Two air scoops on a simulator's body have a loudspeaker inside, and a single horizontal blade across each mouth makes it read as an intake; that is 60 blades a year, indoors. Taking the body's flank as x = 0, the mouth's plane as y = 0 and the scoop's datum height as z = 0, in mm, the scoop's outer wall has its inside at x = 81.8, an ABS panel closes it at y = 55, and the 50 mm speaker is centred at z = 36. The blade is carried by the panel alone, must not touch the painted flank or stand out of the mouth, and should survive a curious hand that presses 100 N on its front edge.

The blade is a cantilever from the back panel, and the hand sets its thickness. With 100 N on the edge, 52 mm out, the root takes 5,200 N mm. At 8 mm thick and 79.3 mm wide that is 6 N/mm². A 3 mm strip would see 44, about where ABS gives way.

ABS is also what the panel is made of, so the two bond well, and 8 mm of edge gives the glue a fair face. The blank is a plain rectangle routed from 8 mm sheet, with 1 mm corners. It is no job for a laser, which melts and chars ABS this thick and drives hydrogen cyanide out of it.

Its width leaves 2.5 mm in all between flank and outer wall, most of it on the flank's side to spare the paint. At 52 mm long it stops 3 mm inside the mouth.

CAD program (build123d, mm):

```python
"""Slat, drawn about its own middle with its underside at z = 0.

In the scoop that middle lies at x = 41.65, y = 29, and the underside at z = 75, above the speaker.
"""

from build123d import *

UP = (0, 0, 1)
PITCH = {2.5: 0.45, 3: 0.5, 4: 0.7, 5: 0.8, 6: 1, 8: 1.25, 10: 1.5, 12: 1.75}
CLEAR = {3: 3.4, 4: 4.5, 5: 5.5, 6: 6.6, 8: 9, 10: 11}
SINK_D = {CLEAR[6]: 13.5, CLEAR[8]: 18}  # countersinks for ISO 10642 M6 and M8
SCOOP_OUT = 86
SCOOP_WALL = 4.2
BAFFLE_Y = 55
SLAT_T = 8


def cut(*groups):
    """Cuts holes in the part being built; a blind thread has its core hole three pitches deeper."""
    tools = []
    for h in groups:
        for mouth in (Plane(Vector(p), z_dir=h.along) for p in h.places):
            tools.append(Solid.make_cone(h.d / 2 + h.depth, h.d / 2 - h.depth, 2 * h.depth, mouth) if h.kind == "lead" else Solid.make_cylinder(h.d / 2, h.depth, mouth))
            if h.kind == "tap" and h.blind:
                tools.append(Solid.make_cylinder((h.d - PITCH[h.d]) / 2, h.depth + 3 * PITCH[h.d], mouth))
            if h.kind == "sink":
                tools.append(Solid.make_cone(SINK_D[h.d] / 2, h.d / 2, (SINK_D[h.d] - h.d) / 2, mouth))
    if tools:
        add(tools, mode=Mode.SUBTRACT)


def plate(face, thickness, *holes):
    with BuildPart() as part:
        extrude(face, thickness, dir=UP)
        cut(*holes)
    return part.part


def rounded_face(w, h, r, *round_holes):
    with BuildSketch() as sketch:
        RectangleRounded(w, h, r)
        for d, places in round_holes:
            with Locations(*places):
                Circle(d / 2, mode=Mode.SUBTRACT)
    return sketch.sketch


SLAT_W, SLAT_L = SCOOP_OUT - SCOOP_WALL - 2.5, BAFFLE_Y - 3


def slat_face():
    return rounded_face(SLAT_W, SLAT_L, 1)


result = plate(slat_face(), SLAT_T)
```
